Two swivel casters stand in an opening under the tail of an outdoor robot. This part closes the space round them, so that spray from the wheels stays out of the body. 100 a year.

Datum: centre of the opening, on the inner face of the body's floor; z up.

- The opening is 368 x 152 mm with 40 mm corners, in a black ABS floor.
- The casters' mounting plate lies above, its underside at z = 36.3. A foam strip 7 mm wide and 6 mm high seals against it, squeezed to 4 mm. The plate ends 77 mm behind the datum, so at the back it covers only 5 mm of the strip's width.
- At the floor the wheels sweep circles of 73 mm radius round (105, -1) and (-105, -1).
- The body's tail wall stands 79.5 mm behind the datum and meets the floor in a 4.3 mm inner radius.
- Load: the squeezed foam only. Wet, dirty, outdoors.

The part is a shallow ring that carries only the push of a foam strip. At 100 a year a mould for a 374 mm ring does not pay, so I print it in PA12, dyed black.

The inside follows the opening, 368 x 152 mm, which leaves at least 2 mm to the sweep of the wheels. The wall is 3 mm. That is too narrow for the 7 mm strip, so the top turns inward by 4 mm, in a lip 3 mm thick, and gives the foam its full width. The height is 36.3 - 4 = 32.3 mm.

At the back the wall's outside lies 79 mm from the centre, right where the body's floor curves up. Its lower edge is cut away there in a slope, or the ring would ride up on the radius and not sit flat. The lower edge is the bonding face, and the foam presses it down. Along the back the cut leaves this edge 0.3 to 0.9 mm above the floor, over some 330 mm, and a thin glue would let spray through there. So I bond the ring with a gap-filling polyurethane adhesive, in a bead at least 2 mm high along the back.

The part in FreeCAD (millimetres):

```python
"""Caster well."""

import FreeCAD as App
import Part
from FreeCAD import Vector

TUB_WALL = 2.7
TUB_HALF = 229.5
TAIL_Z = 116
CASTER_BAY, WELL_WALL, WELL_LIP, WELL_FOAM = (368, 152, 40), 3, 4, (6, 4)  # opening under the tail, its wall, and its seal free and fitted
CASTER_TOP = 155


def slab(wide, long, z0, z1, corner):
    box = Part.makeBox(wide, long, z1 - z0, Vector(-wide / 2, -long / 2, z0))
    uprights = [e for e in box.Edges if abs(e.CenterOfMass.z - (z0 + z1) / 2) < 1e-4]
    return box.makeFillet(corner, uprights)


WELL_HIGH = CASTER_TOP - WELL_FOAM[1] - TAIL_Z - TUB_WALL


def bay_slab(more, z0, z1):
    wide, long, corner = CASTER_BAY
    return slab(wide + 2 * more, long + 2 * more, z0, z1, corner + more)


def make_caster_well():
    rear = -CASTER_BAY[1] / 2
    well = bay_slab(WELL_WALL, 0, WELL_HIGH)
    well = well.cut(bay_slab(0, 0, WELL_HIGH - WELL_WALL))
    well = well.cut(bay_slab(-WELL_LIP, 0, WELL_HIGH))
    points = [(rear + 2, 0), (rear + 2, 0.6), (rear - 1, 0.6), (rear - 4, 4), (rear - 4, 0)]
    outline = Part.makePolygon([Vector(-TUB_HALF, y, z) for y, z in points + points[:1]])
    well = well.cut(Part.Face(outline).extrude(Vector(2 * TUB_HALF, 0, 0)))
    return well.removeSplitter()


result = make_caster_well()
Part.show(result)
```
